A sheet-steel drone dock stands on feet at its front and rear edges. Two members run front to back along its floor and carry what stands inside.

- Position: on the 1.5 mm floor sheet, over the feet. The front and rear walls are 777 mm apart inside and are lowered into place afterwards.
- Equipment tray: held by two M5 studs welded on top, 240 mm either side of the middle, with 32 N on each.
- Cross members: welded to its side 282.5 mm either side of the middle; each may bring 50 N.
- The tray rests on top, so both members must have the same height.
- It is welded, then powder-coated.
- Yearly need: 200.

A folded channel would do, but stock tube needs only a saw cut and one drilled hole, and gives a flat top for the studs. I choose 20 × 15 × 1.5 mm tube in S235, laid flat to keep the tray low.

As a beam between the feet, it sees 32 N at 148 mm and 50 N at 106 mm from each end: 4.7 + 5.3 = 10 N m. With the tube's rounded corners the section modulus is 402 mm³, so the stress is 25 N/mm². The middle would sag about 1 mm even if the floor sheet gave no help.

The length is 776 mm. That leaves 0.5 mm at each end, so the walls can come down over it without catching. Both ends are open while the tube is being welded, so hot air gets out there. A 3 mm hole in one side wall gives it another way out in the paint oven, when the walls all but close the ends.

The part in FreeCAD (millimetres):

```python
"""Floor rail, drawn along z (front to back in the dock) about its middle; its 15 mm height lies along y."""

import FreeCAD as App
import Part
from FreeCAD import Vector

STEEL = 1.5
HALF_D = 390
INSIDE_D = HALF_D - STEEL
TUBE = (20, 15, 1.5)  # inner frame
RAIL_END_GAP = 0.5  # lets the shell come down over the floor rails
FLOOR_RAIL_L = 2 * (INSIDE_D - RAIL_END_GAP)


def rounded_bar(width, height, radius, length):
    """A bar along z about the origin, with its four long edges rounded."""
    bar = Part.makeBox(width, height, length, Vector(-width / 2, -height / 2, -length / 2))
    long_edges = [e for e in bar.Edges if abs(e.Length - length) < 1e-6]
    return bar.makeFillet(radius, long_edges)


length = FLOOR_RAIL_L

outside = rounded_bar(TUBE[0], TUBE[1], 2, length)
inside = rounded_bar(TUBE[0] - 2 * TUBE[2], TUBE[1] - 2 * TUBE[2], 0.5, length)
tube = outside.cut(inside)
vent = Part.makeCylinder(3 / 2, TUBE[0], Vector(0, 0, 0), Vector(1, 0, 0))  # vent for the paint oven
tube = tube.cut(vent)

result = tube
Part.show(result)
```
